People lift this mower by its flanks, and their fingers must not meet the blade's tips there. Design the guard that reaches under the tips on one flank.

It joins a skirt of 3 mm 5052 aluminium. Two flat upright flaps, each 66 mm wide, stand side by side at 15 degrees to either side of the guard's middle line. Their outer faces are 135 mm from the blade's axis. Their lower edges are the datum height, 19 mm below the skirt's flat top, which is held out to 34 mm radius.

The blade's tips run at 125 mm radius, 5 mm above that datum. Cover at least 15 mm of them. Stay outside 95 mm radius and within 70 degrees of arc, so that the blade can be taken out downward.

A bump may push up with 100 N at the inner edge. Wet grass; two a year.

A flat plate is enough, since the flaps' lower edges already lie in one plane. I cut it by laser from 3 mm 5052, the skirt's own alloy and thickness, so the two weld well and can be anodised together afterwards.

The plate follows both flaps in a shallow V about 133 mm long. Its outer edge lies 133.5 mm from the axis, in the middle of the flaps' thickness. It covers half of their edges and leaves an open corner outside for the weld.

The inner edge lies at 100 mm, so about 20 to 25 mm of the blade's tips is covered and the blade can still drop out. A 100 N push there has a 33.5 mm lever. A bump may bear on one end of the edge, where only about 33.5 mm of the plate's length carries it: 3,350 / (33.5 x 3² / 6) = 67 MPa. Beside a weld 5052 is soft and yields at about 90 MPa, so it holds. The plate bends 0.24 mm there, the flap adds 0.4 mm, and the skirt's top, taken as a strip 67 mm wide, about 1 mm. The edge thus rises about 1.7 mm of the 5 mm gap. Corners are rounded to 3 mm for the hands that lift here.

The part in FreeCAD (millimetres):

```python
"""Shield lip. Its origin lies on the blade's axis, level with the lip's underside; the flaps' lower edges, the datum height, are at z = 3."""

import math
import FreeCAD as App
import Part
from FreeCAD import Vector

UP = Vector(0, 0, 1)
SHIELD_D = 270
SHIELD_T = 3
FLAPS = 12
FLAP_W = 66
LIP_W = 35


def outline(points):
    """A polygon on the XY plane."""
    corners = [Vector(x, y, 0) for x, y in points]
    return Part.Face(Part.makePolygon(corners + corners[:1]))


def spot(place, x, y, z):
    """A point given in a turned or shifted frame, as seen in the lip's own frame."""
    return tuple(round(v, 3) for v in place.multVec(Vector(x, y, z)))


def lip_flat():
    """x runs out between the lip's two flaps. It covers half of their edges, and the open corner takes the weld."""
    half, edges = 180 / FLAPS, []
    turn = App.Placement(Vector(0, 0, 0), App.Rotation(UP, half))
    for r in ((SHIELD_D - SHIELD_T) / 2, SHIELD_D / 2 - LIP_W):
        x, y, _ = spot(turn, r, FLAP_W / 2, 0)
        edges.append([(x, -y), (r / math.cos(math.radians(half)), 0), (x, y)])
    return outline(edges[0] + edges[1][::-1])


lip = lip_flat().extrude(UP * SHIELD_T)
upright = [e for e in lip.Edges if abs(e.Vertexes[0].Z - e.Vertexes[-1].Z) > SHIELD_T / 2]
lip = lip.makeFillet(3, upright)

result = lip
Part.show(result)
```
